Needed: 1,000 a year, two in each robot arm. It holds a joint's motor in line with its reducer and takes the motor's heat to the housing.

- Datum: back of the reducer's flange, z to the rear.
- Reducer: flange 115 mm across, sixteen M4 on a 102 mm circle; body 90 mm across to z = 27.5.
- Housing: seat at z = 3, bore 94 mm as far as z = 12, open room behind it; a 3 mm pin on radius 52 at 11.25°.
- Stator: 85 mm across, z = 35.5 to 58.5; windings, 81 mm across, stand out 5.5 at each end. Six leads go rearward at 135° on radius 38, through a glued-in insulating bush, 6.5 mm across.
- Rotor bearing: 37 x 7 mm, from z = 67.2, with a 0.8 mm wave spring behind it.
- Brake on a face at z = 75; three M3 pillars on radius 30.5, at 0, 120 and 240°.
- A heat conductor's M3 screws at x = -41.5, y = ±10.
- Reducer torque up to 210 N m passes into the housing here.

Everything here is round and has to share one axis, and heat must get out, so I turn the carrier from 6061.

It is a cup with a flange. The flange, 3 mm thick, is clamped between reducer and housing. Sixteen M4 at about 3.9 kN and a friction of 0.15 hold 16 × 3.9 × 0.15 × 51 = 477 N m, well over 210. A 90 mm bore centres the reducer. Between it and the housing's 94 mm bore only 2 mm of wall is left, which is enough because the reducer backs it.

The stator is bonded into a bore 0.05 mm larger, against a shoulder that touches only the edge of its laminations. There the wall is over 4 mm, a good path for heat. The narrow place is the 2 mm wall round the reducer: the heat runs along 16.5 mm of it to reach the housing's bore. With 574 mm² of section and 167 W/m K that is 0.17 K/W, or 1.7 K for every 10 W, which is still little. The rear wall is 9.5 mm thick, to hold the bearing and the pillars' threads. The bearing goes in from behind, and a thin lip in front keeps it from falling into the motor. One 6.5 mm hole lets all six leads out.

The model, in build123d:

```python
"""Motor carrier 25; the datum, the back of the reducer's flange, is at z = 26 here."""

import math
from functools import cache
from types import SimpleNamespace as Sizes
from build123d import *

PITCH = {2.5: 0.45, 3: 0.5, 4: 0.7, 5: 0.8, 6: 1, 8: 1.25}
CLEAR = {2.5: 2.9, 3: 3.4, 4: 4.5, 5: 5.5, 6: 6.6, 8: 9}
SLIP = 0.03
BOND = 0.05
LEAD_IN = 0.5
PIN_HOLE = (3.05, 3.5)
OUTPUT_Z = 5
WINDOW_W = 6
CARRIER_FLANGE = 3
CARRIER_WALL = 2
WAVE_SPRING = 0.8
FLOAT = 0.3
LEAD_HOLE = 6.5
PILLAR_R = 30.5
PILLAR_STUD = 6
TOP_PILLAR = 10
BRAKE_FLANGE = 3
BRAKE_NOTCH = 9
RING_W = 5
CHIP = 1
TUBE_BEARING_W = 4
PCB = 1.6
BRIDGE_LEG = (-46, -37)
BRIDGE_SCREWS = 20
BRIDGE_THREAD = 6.5
MOTOR_LEADS = 135


def module(**given):
    g = Sizes(**given)
    g.seat = OUTPUT_Z + g.out_z
    g.ledge = g.seat + CARRIER_FLANGE
    g.input_end = OUTPUT_Z - 1 + g.length
    g.stack_z = g.input_end + 2
    g.wall = g.stack_z + g.stack + g.overhang + 1.5
    g.rear = g.wall + g.bearing_w + 2.5
    g.bearing_z, g.bearing_sizes = g.rear - WAVE_SPRING - g.bearing_w, (g.journal, g.bearing_d, g.bearing_w)
    g.reader = g.rear + BRAKE_FLANGE + g.pillar
    g.motor_ring, g.output_ring = g.reader - 2 * CHIP - RING_W, g.reader + PCB + 2 * CHIP
    g.board = g.reader + PCB + TOP_PILLAR
    g.web, g.relief = OUTPUT_Z - g.hub, g.shaft + 2
    g.tube_z, g.tube_bearing = g.web + 1.5, g.reader + (PCB - TUBE_BEARING_W) / 2
    g.neck_bore, g.seal_bore, g.sensor_d, g.carrier_d = g.flange_d + 1, g.flange_d + 2, g.flange_d - 4, g.body + 2 * CARRIER_WALL
    g.tail, g.flats, g.ring_seat = g.journal - 0.5, g.journal - 1.6, g.journal - 2
    g.window_r = g.recess / 2 - WINDOW_W / 2 - 0.5
    g.lead_r, g.disc = g.motor / 2 - 4.3, min(g.coil - 6, 2 * PILLAR_R - BRAKE_NOTCH - 3)
    return g


MODULE = {  # torque: the motor's, without end; kt: its N m an ampere; peak = kt x amps x ratio x 0.75; gear: the reducer's average and peak limits
    # back-EMF at the joint's top speed, kt x ratio x speed: 39.3, 37.7 and 37.3 V, of the 43.7 V that cable and bridge leave of 48; awg: of its two leads a phase
    25: module(size=25, flange_d=115, flange_t=9, circle=102, screws=16, m=4, body=90, depth=27.5, out_z=21, length=55.5, bore=29, shaft=35, out_d=76, out_circle=62, out_m=5, in_d=42, in_circle=35.5,
               motor=85, stack=23, overhang=5.5, air=63, rotor_bore=51, rim=2.2, journal=25, bearing_d=37, bearing_w=7, bearing=6805, hollow=21, coil=71, pillar=22, hub=9, recess=91, spoke=3.5, rim_circle=101,
               torque=2.4, kt=0.125, amps=18.7, awg=18, brake=2, ratio=120, gear=(140, 217), rated=140, peak=210, grams=(1428, 420, 200, 291, 170, 191, 400)),
    20: module(size=20, flange_d=95, flange_t=8, circle=84, screws=16, m=3, body=74, depth=25.5, out_z=19, length=51.5, bore=21, shaft=26, out_d=62, out_circle=48, out_m=4, in_d=34, in_circle=27.5,
               motor=70, stack=18, overhang=5, air=51, rotor_bore=40, rim=2, journal=20, bearing_d=32, bearing_w=7, bearing=6804, hollow=16, coil=56, pillar=20, hub=9, recess=74, spoke=3, rim_circle=None,
               torque=1.25, kt=0.12, amps=10.6, awg=20, brake=1, ratio=100, gear=(64, 107), rated=64, peak=95, grams=(938, 276, 120, 161, 110, 113, 180)),
    17: module(size=17, flange_d=84, flange_t=7, circle=74, screws=12, m=3, body=64, depth=28.5, out_z=20, length=56.5, bore=19, shaft=24, out_d=54, out_circle=42, out_m=3, in_d=32, in_circle=25.5,
               motor=60, stack=10, overhang=4.5, air=43, rotor_bore=33, rim=1.8, journal=17, bearing_d=26, bearing_w=5, bearing=6803, hollow=13, coil=48, pillar=18, hub=8, recess=63, spoke=2.5, rim_circle=73,
               torque=0.5, kt=0.095, amps=7.1, awg=22, brake=0.6, ratio=100, gear=(51, 70), rated=31, peak=50, grams=(680, 200, 120, 68, 70, 54, 140)),
}
DOWN = (Align.CENTER, Align.CENTER, Align.MAX)
CUT = Mode.SUBTRACT


def chamfered(profile):
    """The corners of a closed profile; a third number chamfers that corner."""
    points = []
    for before, corner, after in zip([profile[-1], *profile], profile, [*profile[1:], profile[0]]):
        if len(corner) == 2:
            points.append(corner)
            continue
        for other in (before, after):
            share = corner[2] / math.dist(corner[:2], other[:2])
            points.append(tuple(c + (o - c) * share for c, o in zip(corner[:2], other)))
    return points


def section(profile, plane=Plane.XZ):
    with BuildSketch(plane) as sketch:
        with BuildLine():
            Polyline(*chamfered(profile), close=True)
        make_face()
    return sketch.sketch


def polar(r, angle, z=0):
    return (r * math.cos(math.radians(angle)), r * math.sin(math.radians(angle)), z)


def bolt_circle(d, n, z, start=0):
    return [polar(d / 2, start + 360 * k / n, z) for k in range(n)]


def facing_up(points):
    return [Pos(*p) for p in points]


def facing_down(points):
    return [Pos(*p) * Rot(180, 0, 0) for p in points]


def drill(places, d, depth):
    with Locations(*places):
        Cylinder(d / 2, depth, align=DOWN, mode=CUT)


def tap_blind(places, m, depth):
    drill(places, m, depth)
    drill(places, m - PITCH[m], depth + 2 * PITCH[m])


def carrier_pin(g, z):
    return facing_down([polar(g.circle / 2 + 1, 180 / g.screws, z)])[0]


def carrier_profile(g):
    outside, body, shoulder, step = (g.carrier_d - SLIP) / 2, g.body / 2, g.motor / 2 - 0.8, g.seat + g.depth + 1
    stator, stack_end, floor = (g.motor + BOND) / 2, g.stack_z + g.stack, g.bearing_z - FLOAT
    return [(body, g.seat, LEAD_IN), (g.flange_d / 2, g.seat, 0.3), (g.flange_d / 2, g.ledge, 0.3), (outside, g.ledge), (outside, g.rear, LEAD_IN), (g.bearing_d / 2, g.rear, LEAD_IN), (g.bearing_d / 2, floor),
            (g.bearing_d / 2 - 1.5, floor), (g.bearing_d / 2 - 1.5, g.wall), (shoulder, g.wall), (shoulder, stack_end), (stator, stack_end), (stator, step, LEAD_IN), (body, step)]


def lead_exit(g, z):
    return Rot(0, 0, MOTOR_LEADS) * Pos(g.lead_r, 0, z)


def pillar_thread(g):
    """Through the carrier's rear wall, or blind where the drill would graze the bore behind the stator."""
    return g.rear - g.wall + 1.5 if g.motor / 2 > PILLAR_R + 3 else PILLAR_STUD + 2 - BRAKE_FLANGE + 1.5 * PITCH[3]


def bridge_screws(z):
    return facing_up((sum(BRIDGE_LEG) / 2, side * BRIDGE_SCREWS / 2, z) for side in (-1, 1))


@cache
def make_motor_carrier(size):
    g = MODULE[size]
    with BuildPart() as carrier:
        revolve(section(carrier_profile(g)), Axis.Z)
        drill(facing_down(bolt_circle(g.circle, g.screws, g.seat)), CLEAR[g.m], CARRIER_FLANGE)
        tap_blind(facing_up(bolt_circle(2 * PILLAR_R, 3, g.rear)), 3, pillar_thread(g))
        drill([lead_exit(g, g.rear)], LEAD_HOLE, g.rear - g.wall)
        drill([carrier_pin(g, g.seat)], *PIN_HOLE)
        if size == 25:
            tap_blind(bridge_screws(g.rear), 3, BRIDGE_THREAD)
    return carrier.part


result = make_motor_carrier(25)
```
